- The piece under the user's thumb on a remote's control stick; two per remote, 400,000 a year.
- Datum: the stick's pivot, with the lever upright.
- Lever: 2.4 mm across with two flats 1.8 mm apart, top 4.8 mm above the pivot. It tilts 25° in every direction and centres itself.
- The stick's body ends 0.5 mm above the pivot. Its gimbal, a round bar of 1.4 mm radius and 9 mm length, lies with its axis through the pivot and so rises to 1.4 mm above it. The lever tilts along this bar as well as turning with it.
- The remote's face is 2.1 mm above the pivot. Round the stick it has a well of 9.2 mm radius, which the pad may dip into but not touch.
- The thumb pushes sideways, and must not slip off or turn the pad. The pad goes on last, from above, and stays on.

Grip and tilt pull against each other: a wide pad suits the thumb but swings into the well. At 7.5 mm radius the upper edge of the rim comes to 7.47 × cos 25° + 5.7 × sin 25° = 9.18 mm from the axis at full tilt, just below the remote's face. That clears the well by less than 0.1 mm, so this fit must be checked on first samples.

The top is a dish 0.6 mm deep with a raised rim, which keeps the thumb from sliding off.

Underneath, a socket 2.1 mm deep repeats the lever's two flats, so the pad cannot turn. Six small ribs in it are each crushed 0.1 mm by the lever. They take up moulding tolerance and hold the pad without glue. The socket's stem still clears the stick's body by about 1 mm when tilted. Over the gimbal there is far less room: with the lever fully tilted along the bar, 2.7 × cos 25° − 2.25 × sin 25° − 1.4 = 0.1 mm. This gap too must be checked on first samples.

ABS, injection moulded and parted under the rim, gives all this in one piece without slides.

The part in FreeCAD (millimetres):

```python
"""Thumb pad, on the upright lever's axis. Heights are the remote's: the stick's pivot is at z = 20.5."""

import math
import FreeCAD as App
import Part
from FreeCAD import Vector

WALL = 1.1
PAD_R, PAD_LOW, PAD_TOP = 7.5, 24.9, 26.8
LEVER_D, LEVER_FLATS, LEVER_TOP, SOCKET_L = 2.4, 1.8, 25.3, 2.1
CRUSH_R, CRUSH = 0.3, 0.1                      # ribs in a thumb pad's socket, and how far the lever crushes them


def pairs(points):
    return [(side * x, y) for x, y in points for side in (1, -1)]


def stick_lever_outline(by=0.0):
    """The lever has two flats."""
    r = LEVER_D / 2 - by
    y = LEVER_FLATS / 2 - by
    x = math.sqrt(r**2 - y**2)
    outline = [
        Part.Arc(Vector(x, -y, 0), Vector(r, 0, 0), Vector(x, y, 0)),
        Part.LineSegment(Vector(x, y, 0), Vector(-x, y, 0)),
        Part.Arc(Vector(-x, y, 0), Vector(-r, 0, 0), Vector(-x, -y, 0)),
        Part.LineSegment(Vector(-x, -y, 0), Vector(x, -y, 0)),
    ]
    return Part.Face(Part.Wire([line.toShape() for line in outline]))


def make_thumb_pad():
    socket = LEVER_TOP - SOCKET_L
    stem = Part.makeCone(LEVER_D / 2 + WALL - 0.05, LEVER_D / 2 + WALL, PAD_LOW - socket, Vector(0, 0, socket))
    disc = Part.makeCone(PAD_R, PAD_R - 0.03, PAD_TOP - 0.6 - PAD_LOW, Vector(0, 0, PAD_LOW))
    rim = Part.makeCone(PAD_R - 0.03, PAD_R - 0.6, 0.6, Vector(0, 0, PAD_TOP - 0.6))
    pad = stem.multiFuse([disc, rim]).removeSplitter()

    # the dish is 0.6 deep
    dish_r = ((PAD_R - 1.3)**2 + 0.6**2) / (2 * 0.6)
    pad = pad.cut(Part.makeSphere(dish_r, Vector(0, 0, PAD_TOP - 0.6 + dish_r)))

    hole = stick_lever_outline(-0.02).translated(Vector(0, 0, socket)).extrude(Vector(0, 0, SOCKET_L))
    out = CRUSH_R - CRUSH
    ribs = [Part.makeCylinder(CRUSH_R, SOCKET_L, Vector(x, y, socket))
            for x, y in pairs([(LEVER_D / 2 + out, 0), *[(0.4, side * (LEVER_FLATS / 2 + out)) for side in (1, -1)]])]
    return pad.cut(hole.cut(ribs)).removeSplitter()


result = make_thumb_pad()
Part.show(result)
```
